- Input half of the slipping clutch in a toy's lift drive.
- Datum: the face of the acetal pinion that it drives, measured along their common 2.5 mm steel pin. This gear must turn and slide on the pin.
- The pinion's face has six ramps, 0.6 mm high, between radii of 2.9 and 4.9 mm, with flanks 60° from the axis.
- Driving pinion: acetal, module 0.5, 10 teeth, shift +0.3, its teeth free from 0 to 5 mm, its axis 11.5 mm away.
- Spring: 6 mm outside, 4.6 mm inside, 5.4 mm long as fitted, against a washer at 7.33 mm. It gives 15 N.
- Slip at 50 to 110 mN m, with 0.6 mm of travel.
- Greased; 200,000 a year.

Nylon suits this gear because it rubs on acetal at both its ramps and its teeth. At module 0.5 the 11.5 mm centre distance makes 46 teeth in all, which leaves 36 here, with a shift of -0.3 to match the pinion. Dry slip loads them with 110 / 9 = 12 N.

The gear is 2.5 mm wide. When it slips it moves 0.6 mm toward the washer and stays in full mesh with the longer pinion. Its six ramps match those opposite.

A gear this thin would tilt on the pin, so a hub lengthens the bore to 5 mm, with 0.15 mm of play. The hub is 4.3 mm across and also guides the spring from inside. The spring sits in a recess 1.2 mm deep and 6.6 mm wide, which makes room for its length. At full travel the hub is still 1.1 mm short of the washer.

CAD program (build123d, mm):

```python
"""Clutch gear. z = 0 is the face that its ramps stand on, 0.63 mm from the pinion's face; +z points to the washer."""

import cmath
import math
from build123d import *

RIB_DRAFT = 0.7
AXLE = 2.5
GEAR_RUN = 0.15


def polar(radius, degrees):
    return cmath.rect(radius, math.radians(degrees))


LIFT_GEAR = (0.5, 36, -0.3)
GEAR_W = 2.5
BACKLASH = 0.1
DOGS, DOG_H, DOG_RAMP = 6, 0.6, math.tan(math.radians(60))  # the flanks lean 60 degrees from the axis, far from locking
SPRING_SEAT = 1.2
SPRING_D = 6.0
CLUTCH_HUB = 4.3
CLUTCH_HUB_L = 5.0
PLAN = Plane.XY


def xy(point):
    return point.real, point.imag


def boss(u, v, d, tip, root, plane=PLAN, draft=RIB_DRAFT):
    """A round boss of this size at its tip."""
    at = Plane(plane.from_local_coords((u, v, tip)), z_dir=plane.z_dir * (root - tip))
    length = abs(root - tip)
    return Solid.make_cone(d / 2, d / 2 + length * math.tan(math.radians(draft)), length, at) if draft else Solid.make_cylinder(d / 2, length, at)


def bore(u, v, d, start, end, plane=PLAN):
    return boss(u, v, d, start, end, plane, 0)


def led_in(u, v, d, mouth, end, plane=PLAN, draft=0.0):
    """A bore of this size at its end, with a lead-in at its mouth."""
    way = math.copysign(1, end - mouth)
    return boss(u, v, d, end, mouth - way * 0.1, plane, draft).fuse(boss(u, v, d - 0.2, mouth + way * 0.4, mouth - way * 0.1, plane, 45))


def facets(points):
    """A faceted block through these corners."""
    return ConvexPolyhedron(points, mode=Mode.PRIVATE).solid()


def join(*solids):
    add(list(solids))


def cut(*solids):
    add(list(solids), mode=Mode.SUBTRACT)


def tooth_outline(gear, first=0, count=None, backlash=BACKLASH):
    """Involute teeth of 20 degrees, the first on +x: for each its points from root to root."""
    module, teeth, shift = gear
    pitch = module * teeth / 2
    base, root, tip = pitch * math.cos(math.radians(20)), pitch + module * (shift - 1.25), pitch + module * (min(shift, 0.2) + 1)
    involute = lambda r: math.sqrt(max((r / base) ** 2 - 1, 0)) - math.acos(min(base / r, 1))
    half = lambda r: (module * (math.pi / 2 + 2 * shift * math.tan(math.radians(20))) - backlash / 2) / (2 * pitch) + involute(pitch) - involute(r)
    radii = [root, (max(root, base) + tip) / 2 - 0.1 * module, tip]
    return [[xy(cmath.rect(r, 2 * math.pi * k / teeth + side * half(r))) for side, rs in ((-1, radii), (1, radii[::-1])) for r in rs] for k in range(first, first + (count or teeth))]


def toothed(gear, count=None, close=(), backlash=BACKLASH):
    """The face of a gear, or of a sector that is closed through further points."""
    teeth = tooth_outline(gear, 0, count, backlash)
    edges = []
    for t, following in zip(teeth, teeth[1:] + [None]):
        edges += [Edge.make_three_point_arc(*t[:3]), Edge.make_line(t[2], t[3]), Edge.make_three_point_arc(*t[3:])]
        way = [t[5], following[0]] if following else [t[5], *close, teeth[0][0]]
        edges += [Edge.make_line(a, b) for a, b in zip(way, way[1:])]
    return Face(Wire(edges))


def dogs(face, way, start):
    """The clutch's ramped teeth, which ride over each other at the ends of the stroke."""
    flank = [(complex(r, (DOG_H / 2 - z) * DOG_RAMP) * polar(1, 90 / DOGS), face + way * z) for z in (-0.2, DOG_H) for r in (2.9, 4.9 - z / 5)]
    tooth = facets([(p.real, side * p.imag, z) for p, z in flank for side in (-1, 1)])
    return [tooth.rotate(Axis.Z, start + k * 360 / DOGS) for k in range(DOGS)]


with BuildPart() as gear:
    extrude(toothed(LIFT_GEAR), GEAR_W)
    join(*dogs(0, -1, 180 / DOGS))
    cut(bore(0, 0, SPRING_D + 0.6, GEAR_W - SPRING_SEAT, GEAR_W + 1))
    join(boss(0, 0, CLUTCH_HUB, CLUTCH_HUB_L, 1))  # it guides the sliding gear and the spring
    cut(led_in(0, 0, AXLE + GEAR_RUN, CLUTCH_HUB_L, -1))

result = gear.part
```
